The oil tank of a foot pump must come off for cleaning. This part is the tank's foot, between its round steel wall and the pump's valve block.

Interfaces, from the tank's axis:
- tank wall: 76 mm outside and 71 mm inside diameter, permanently joined on top;
- block: flat face with four M8 threads at ±34, ±34 mm, an O-ring groove from 69 to 77 mm diameter, and an open sump of 64 mm diameter;
- room: the block's edges are 44 mm away on two sides, and a post stands 44 mm away on a third.

The pedal's pivot hangs on the tank. It pulls upward with 4 kN, 55 mm off the axis. Oil in the sump should not slosh up freely when the table is pushed. 500 a year.

This plate seals, holds the tank down and takes the pedal's pull. I laser cut it from 8 mm S355, which welds well to the tube, and keep paint off the face that meets the O-ring.

A square of 86 puts 9 mm outside each screw's centre and stays inside the 44 limits. The screw holes are 9, clear of the O-ring groove by 5.

Pull and tilt together load each screw on the pedal's side with about 1.0 + 1.6 = 2.6 kN. The screw stands 10 outside the tube wall, so a strip 30 wide and 8 thick bends at roughly 80 N/mm2.

The bore is 54, not the tube's 71. It covers the O-ring's inner side and overhangs the sump by 5 all round, a simple baffle against sloshing.

The model, in CadQuery:

```python
"""Tank flange. The tank unscrews by it for cleaning. Its inner edge overhangs the sump as a baffle."""

import cadquery as cq

CLEARANCE = {5: 5.5, 6: 6.6, 8: 9, 10: 11, 12: 13.5}  # ISO 273, medium
TANK_FLANGE_W, TANK_FLANGE_T, TANK_FLANGE_BORE, TANK_SCREW_PITCH = 86, 8, 54, 68

result = (
    cq.Workplane("XY")
    .rect(TANK_FLANGE_W, TANK_FLANGE_W)
    .extrude(TANK_FLANGE_T)
    .edges("|Z")
    .fillet(TANK_FLANGE_T / 2)
    .workplane(origin=(0, 0, 0))
    .circle(TANK_FLANGE_BORE / 2)
    .cutThruAll()
    .workplane(origin=(0, 0, 0))
    .rarray(TANK_SCREW_PITCH, TANK_SCREW_PITCH, 2, 2)
    .circle(CLEARANCE[8] / 2)
    .cutThruAll()
)
```
